Four of these wheels guide the carriage of a pen plotter along an aluminium beam, each turning on a 5 mm axle parallel to the beam's side face and 9.95 mm from it. The groove in that face is 9 mm wide at its mouth, narrows at 45° to 6.2 mm and is 6.1 mm deep; on one side of the beam a belt 6 mm wide and 1.4 mm thick lies in it, and rises from its floor to bend with its back round the rims of the two wheels there. Each wheel runs on two 625 bearings (5 x 16 x 5 mm) with a shim 8 mm across and 1 mm thick between their inner rings, and fixed spacers press on the inner rings from both sides; a hand on the machine can load the rim with 217 N along the axle, and 8,000 wheels a year are needed for indoor use.

Turned acetal suits a wheel that rolls on aluminium without oil, and it needs no mould. The wheel comes from 25 mm bar.

The 45° flanks match the groove. At the beam's face, 9.95 mm from the axle, the wheel is 9.1 mm thick against the 9 mm mouth, so it sits with 0.05 mm of preload on each flank. The 24 mm rim reaches 2.05 mm into the groove and stays 4.05 mm off its floor. Its flat, 5 mm wide, carries the belt's back where that bends round the wheel, and the belt's teeth clear the floor there by 2.7 mm.

Load along the axle tries to tilt the wheel, so both bearings sit inside it and share that load. A 1 mm rib between their seats matches the shim, so inner and outer rings are spaced alike. Its 9 mm bore keeps the 8 mm shim in line for the axle. The seats are 15.92 mm for a press fit. At 10.2 mm wide, the wheel stays 0.4 mm inside the bearing stack on each side and never rubs the spacers.

The model, in OpenSCAD:

```openscad
// Wheel.

$fn = 96;

LEAD = 0.3;  // chamfer at the mouths of the bearing seats
WHEEL_D = 24;
WHEEL_W = 10.2;
TREAD = 5;
WHEEL_BEARING = [5, 16, 5];
SEAT_PRESS = 0.08;
SHIM_T = 1;
WHEEL_RIB = 9;

// Half section of a V-wheel: a 90 degree tread, and two bearing seats that end on a rib.
module wheel_section(d, width, bearing, rib_bore) {
    seat = (bearing[1] - SEAT_PRESS) / 2;
    rib = rib_bore / 2;
    side = d / 2 - (width - TREAD) / 2;
    half = [
        [rib, SHIM_T / 2],
        [seat, SHIM_T / 2],
        [seat, width / 2 - LEAD],
        [seat + LEAD, width / 2],
        [side, width / 2],
        [d / 2, TREAD / 2]
    ];
    polygon(concat(half, [for (i = [len(half) - 1 : -1 : 0]) [half[i][0], -half[i][1]]]));
}

rotate_extrude()
    wheel_section(WHEEL_D, WHEEL_W, WHEEL_BEARING, WHEEL_RIB);
```
